- Closes the service opening in the side of a wafer robot's drive housing. It must come off alone, with the robot installed, to reach a drive belt and the clamps of two shafts.
- The opening is 90 mm wide and runs the housing's full height, between two sheet shells.
- The shells' outer faces lie in one plane and are flat to 63 mm on each side of the opening's middle.
- Each shell has five M4 nuts, 53.5 mm from the middle. The middle nut is 207 mm above the base plate's rim, and the others follow at 90 mm steps up and down.
- Room: 414 mm between the rims of base plate and top plate.
- The two shells are fitted separately, so their nuts won't line up exactly.
- Room air, no load but handling. Visible from outside.
- 150 a year.

- **A flat sheet is enough.** Both shells offer flats in one plane, so the cover needs no bends: it is laser-cut from 1 mm 304 stainless and polished.
- **122 mm wide.** It laps 16 mm over each shell. That covers the 90 mm gap and puts the screws 7.5 mm inside the cover's edge.
- **413 mm high.** This leaves 0.5 mm to the rim above and below, so the cover lifts straight off sideways without the end plates being loosened.
- **Ten holes of 5 mm for M4 screws.** Each screw can sit 0.5 mm off centre, which takes up the error between two separately fitted shells. The button heads, 7.6 mm across, still cover the holes.
- **Corners rounded to 1.5 mm.** The cover is handled at each service, and sharp sheet corners would cut.

CAD program (CadQuery, mm):

```python
"""Side cover. Lies on z = 0; y runs up the housing from the cover's lower edge, 0.5 above the base plate's rim.
It comes off alone, for the reach belt and the shafts' clamps."""

import cadquery as cq

CLEAR = {2.5: 2.9, 3: 3.4, 4: 4.5, 5: 5.5, 6: 6.6, 8: 9}
BODY_H, BASE_RIM, TOP_RIM = 430, 7, 9
COVER_T = 1
COVER_R = 1.5
COVER_GAP = 0.5
COVER_Z = BASE_RIM + COVER_GAP
COVER_H = BODY_H - TOP_RIM - COVER_GAP - COVER_Z
SIDE_COVER_W = 122
SIDE_SCREW_Y = 53.5
SEAM_SCREW_STEP = 90
SEAM_SCREW_ZS = [COVER_Z + COVER_H / 2 + k * SEAM_SCREW_STEP for k in range(-2, 3)]

screw_holes = (
    cq.Workplane("XY")
    .pushPoints([(side * SIDE_SCREW_Y, z - COVER_Z) for z in SEAM_SCREW_ZS for side in (-1, 1)])
    .circle((CLEAR[4] + COVER_GAP) / 2)
    .extrude(COVER_T)
)

result = (
    cq.Workplane("XY")
    .box(SIDE_COVER_W, COVER_H, COVER_T, centered=(True, False, False))
    .edges("|Z")
    .fillet(COVER_R)
    .cut(screw_holes)
)
```
